The outer door of an incubator closes on a soft gasket that also holds it shut by magnetism. The gasket is a frame of four sides; this is the side along the door's top and bottom edges.

Section datum in mm: y = 0 at the edge of the door's inner liner, positive toward the door's rim; z = 0 at the door's inner face, positive toward the cabinet.

- A gap from y = 0 to 2 runs along the liner. Beyond it lies a steel lip, 1.2 thick, with free room behind. The gasket is held here and must pull out for cleaning.
- The cabinet's flat steel front is at z = 10 with the door shut.
- A magnet strip, 10 wide and 3 thick, must lie close to that steel.
- The liner's edge is 594 long. The neighbouring sides have the same section and meet this one at right angles.
- It follows small errors in the door's flatness.
- Warm to 120 °C, humid, wiped with ethanol.
- 2,000 a year.

The section is constant, so it is extruded, in silicone for the heat, and cut to length. Both ends are mitred at 45° for splicing: 594 mm at the liner's edge, 630 mm at the outer side.

Three features stack up in the section:
- **Dart.** It fills the 2 mm gap, and its barb widens to 2.8 mm behind the lip. The barb sits 1.3 mm down, just past the 1.2 mm sheet, so it snaps in and still pulls out.
- **Bellows.** Folded side walls about 0.6 mm thick let the front move and tilt with little force.
- **Magnet pocket.** It is 10 x 3 mm inside, with only 0.5 mm of skin toward the steel, since pull falls quickly with distance.

Free height is 10.4 mm against a gap of 10, so the seal touches before the magnet has to pull it.

The model, in CadQuery:

```python
"""Short seal."""

import cadquery as cq

LINER_X = 297
MAGNET_Z = 6.9
SEAL_OUTLINE = [(0, -6), (1, -6), (2.8, -1.3), (2, -1.3), (2, 0), (18, 0), (18, 1), (15, 1), (17.5, 3.5), (15, 6), (15, 10.4),
                (3, 10.4), (3, 6), (0.5, 3.5), (3, 1), (0, 1)]
SEAL_HOLES = [[(3.8, 1), (14.2, 1), (16.7, 3.5), (14.2, 6), (3.8, 6), (1.3, 3.5)], [(4, MAGNET_Z), (14, MAGNET_Z), (14, MAGNET_Z + 3), (4, MAGNET_Z + 3)]]
half = LINER_X

seal = cq.Workplane("YZ").polyline(SEAL_OUTLINE).close()
for hole in SEAL_HOLES:
    seal = seal.polyline(hole).close()
seal = seal.extrude(half + 20, both=True)

# 45 degree mitres at both ends
mitre = (
    cq.Workplane("XY")
    .polyline([(-half + 1, -1), (half - 1, -1), (half + 20, 20), (-half - 20, 20)])
    .close()
    .extrude(20, both=True)
)

result = seal.intersect(mitre)
```
